When a player pulls a football rod right out, its first figure would hit the wall bearing. A buffer goes between them.
- It rides on a chromed tube, 12 mm across, and must be free to slide and turn on it.
- On one side it meets the figure's hub, 17 mm across; on the other, the bearing's face, 16.5 mm across with a 12.4 mm bore.
- Rod, figures and handle weigh about 0.5 kg and are slammed by hand, many times in a game, for years.
- Its thickness comes straight off the rod's stroke: 12 mm at most.
- It must not mark the chrome. Dry rooms.
- Needed: 160,000 a year.

Natural rubber takes repeated blows and springs back. The buffer is a disc 26 mm across, wider than both faces that strike it, and 11 mm thick in all.

The bore is 12.4 mm, the same as the bearing's, so it slides freely on the tube. On the bearing side a boss, 16.4 mm across, stands 1.5 mm proud of the disc. It matches the bearing's face and touches first. The disc's edges are rounded to 1 mm.

Thick rubber cures slowly in its middle and is stiff. Eight blind holes, 2.2 mm across, are therefore moulded into the boss side on a 20 mm circle. They go 4.5 mm into the disc, let the heat in and give the rubber room to bulge when it is squeezed.

It is pressed in a mould that parts round the disc, so the flash lies on the rim and not along the bore. Where the pin that forms the bore meets the other half of the mould, a thin skin is left at the bore's end. It must be trimmed off cleanly, as there is only 0.2 mm of room round the tube.

CAD program (OpenSCAD, mm):

```openscad
// Bumper.

$fn = 96;

TUBE_D = 12;
BEARING_PLAY = 0.4;
BUMPER_D = 26;
BUMPER_T = 11;

r = (TUBE_D + BEARING_PLAY) / 2;
eps = 0.01;

// disc with both rims rounded
module rounded_disc(d, h, fillet) {
    rotate_extrude()
        hull() {
            square([d / 2 - fillet, h]);
            for (z = [fillet, h - fillet])
                translate([d / 2 - fillet, z])
                    circle(r = fillet);
        }
}

module bumper() {
    difference() {
        union() {
            rounded_disc(BUMPER_D, BUMPER_T - 1.5, 1);
            cylinder(r = r + 2, h = BUMPER_T);
        }

        translate([0, 0, -eps])
            cylinder(r = r, h = BUMPER_T + 2 * eps);

        for (i = [0 : 7])
            rotate([0, 0, i * 360 / 8])
                translate([BUMPER_D / 2 - 3, 0, BUMPER_T - 6])
                    cylinder(d = 2.2, h = 6 + eps);
    }
}

bumper();
```
